Inside a survey drone's body, one bracket holds the vision computer on its front and the power board on its back, and props the roof where a recorder stands. Take the deck as z = 0 and the computer's back as x = 0, forward positive. The computer has M3 screws at y = ±24, z = 36 and 68; the board, on 6 mm standoffs, has M3 at y = ±31, z = 15 and 85. Two M3 posts for the nose cover start at y = ±33.5, z = 35. The deck offers M3 screws at x = 12, y = ±22. The roof's underside is at z = 123.4, with M3 screws at x = 43, y = ±30 that bring down up to 10 N in a hard landing. A 44 mm wide air duct rises between those two, from x = 28 to 58, and leads must cross from board to computer near z = 97. Yearly need: 400.

Everything here hangs on one upright plane with a foot and a head, which is a sheet bent twice. I cut it from 3 mm 5052-H32, which bends at an inside radius of one thickness and is thick enough to tap M3 directly.

The upright is 74 mm wide. The foot runs 18 mm forward, past the deck screws. The head must reach the roof screws without blocking the duct, so it splits into two horns, 33 mm long, with a gap that widens from 44 to 48 mm. Each horn takes 5 N some 28 mm beyond its root, where it is 14.6 mm wide: 140 N mm over 22 mm³, about 6 MPa.

A 50 × 33 mm window near the top passes the leads. A second window, 34 × 38 mm, lies behind the computer. All holes but the top window are cut flat, before bending. That window's upper edge lies only 4.4 mm from the start of the bend, where 3 mm sheet wants at least 7.5 mm, and bending would pull it out of shape. So this window must be milled after bending.

The model, in build123d:

```python
"""Rack, modelled lying on its back: x runs across, y up from the deck, z forward from the rack's back face, so the computer's back is at z = 3.
RACK_X and the first number of each deck, roof and nose screw are counted aft from the body's own zero, where the computer's back is at -67."""

import math
from build123d import *

RACK_SCREWS = [(-79, -22), (-79, 22)]
SHELL_H = 120
NOSE_SCREW = (-126, 33.5, 35)
ROOF_H = 4
ROOF_T = 1.8
MAST_SCREWS = [(-110, -30), (-110, 30)]
SEAL_GAP = 1.2
RACK_X, RACK_T, RACK_HALF = -67, 3, 37  # rack, computer and power board
COMPUTER_Z = 52
COMPUTER_HOLES = [(y, z) for y in (-24, 24) for z in (-16, 16)]
POWER_Z = 50
POWER_HOLES = [(y, z) for y in (-31, 31) for z in (-35, 35)]


def outline(corners, grow=0.0, plane=Plane.XY):
    """A face through corners (x, y, radius), grown outward."""
    points = [Vector(c[0], c[1]) for c in corners]
    hand = math.copysign(1, sum(a.cross(b).Z for a, b in zip(points, points[1:] + points[:1])))
    bends = []
    for k, (here, corner) in enumerate(zip(points, corners)):
        a, b = (here - points[k - 1]).normalized(), (points[(k + 1) % len(points)] - here).normalized()
        turn = math.atan2(a.cross(b).Z, a.dot(b))
        here += Vector(a.Y + b.Y, -a.X - b.X) * (hand * grow / (1 + a.dot(b)))
        r = max(corner[2] + grow * hand * math.copysign(1, turn), 0.3) if corner[2] else 0
        reach = r * abs(math.tan(turn / 2))
        bends.append((here - a * reach, here + (b - a).normalized() * r * (1 / math.cos(turn / 2) - 1), here + b * reach) if r else (here,))
    edges = []
    for bend, following in zip(bends, bends[1:] + bends[:1]):
        edges += [Edge.make_three_point_arc(*bend)] if len(bend) == 3 else []
        edges += [Edge.make_line(bend[-1], following[0])] if (bend[-1] - following[0]).length > 1e-5 else []
    return plane * Face(Wire(edges))


def oblong(x0, x1, y0, y1, r=0):
    return [(x0, y0, r), (x1, y0, r), (x1, y1, r), (x0, y1, r)]


def prism(corners, start, end, plane=Plane.XY):
    return Solid.extrude(outline(corners, 0, plane.offset(start)), plane.z_dir * (end - start))


def pegs(places, d, start, end, plane=Plane.XY, d_end=None):
    """A cylinder or cone at each place (u, v) of the plane, from one height to another."""
    feet = [Plane(plane.from_local_coords((u, v, start)), x_dir=plane.x_dir, z_dir=plane.z_dir * math.copysign(1, end - start)) for u, v in places]
    return [Solid.make_cone(d / 2, d_end / 2, abs(end - start), foot) if d_end else Solid.make_cylinder(d / 2, abs(end - start), foot) for foot in feet]


def bonded(*solids):
    return solids[0].fuse(*solids[1:]).clean()


BOSS_TOP = SHELL_H + SEAL_GAP + ROOF_H - ROOF_T


def flange_plane(a, b, angle, t):
    """The bend's axis and the plane of the flange beyond it, for an inside radius of one thickness."""
    along = (Vector(*b) - Vector(*a)).normalized()
    axis = Axis(Vector(*a, 2 * t if angle > 0 else -t), along * math.copysign(1, angle))
    normal = Vector(0, 0, 1).rotate(Axis((0, 0, 0), axis.direction), abs(angle))
    return axis, Plane(axis.position - normal * axis.position.Z, x_dir=along, z_dir=normal)


def folded(sheet):
    t = sheet["t"]
    parts = [prism(sheet["base"], 0, t).cut(*(peg for u, v, d in sheet["holes"] for peg in pegs([(u, v)], d, 0, t)), *(prism(w, 0, t) for w in sheet.get("windows", ())))]
    for a, b, angle, corners, eyes in sheet["flanges"]:
        axis, plane = flange_plane(a, b, angle, t)
        parts.append(Solid.revolve(Face(Wire.make_polygon([(*a, 0), (*b, 0), (*b, t), (*a, t)])), abs(angle), axis))
        parts.append(prism(corners, 0, t, plane).cut(*(peg for u, v, d in eyes for peg in pegs([(u, v)], d, 0, t, plane))))
    return bonded(*parts)


RACK_ENDS = (2 * RACK_T, BOSS_TOP - 2 * RACK_T)
rack_reach = lambda x: RACK_X - RACK_T - x
RACK = {"t": RACK_T, "base": oblong(-RACK_HALF, RACK_HALF, *RACK_ENDS), "windows": [oblong(-25, 25, 80, 113, 5), oblong(-17, 17, 34, 72, 5)],
        "holes": [*((y, COMPUTER_Z + z, 3) for y, z in COMPUTER_HOLES), *((y, POWER_Z + z, 3) for y, z in POWER_HOLES), *((s * NOSE_SCREW[1], NOSE_SCREW[2], 3) for s in (-1, 1))],
        "flanges": [((RACK_HALF, RACK_ENDS[0]), (-RACK_HALF, RACK_ENDS[0]), 90, [(0, 0, 0), (2 * RACK_HALF, 0, 0), (2 * RACK_HALF, 15, 4), (0, 15, 4)], [(RACK_HALF + y, rack_reach(x), 3) for x, y in RACK_SCREWS]),
                    ((-RACK_HALF, RACK_ENDS[1]), (RACK_HALF, RACK_ENDS[1]), 90, [(0, 0, 0), (2 * RACK_HALF, 0, 0), (2 * RACK_HALF - 1.5, 45, 4), (2 * RACK_HALF - 13, 45, 4), (2 * RACK_HALF - 15, 12, 5), (15, 12, 5), (13, 45, 4), (1.5, 45, 4)],
                     [(RACK_HALF + y, rack_reach(x), 3) for x, y in MAST_SCREWS])]}

with BuildPart() as rack:
    add(folded(RACK))

result = rack.part
```
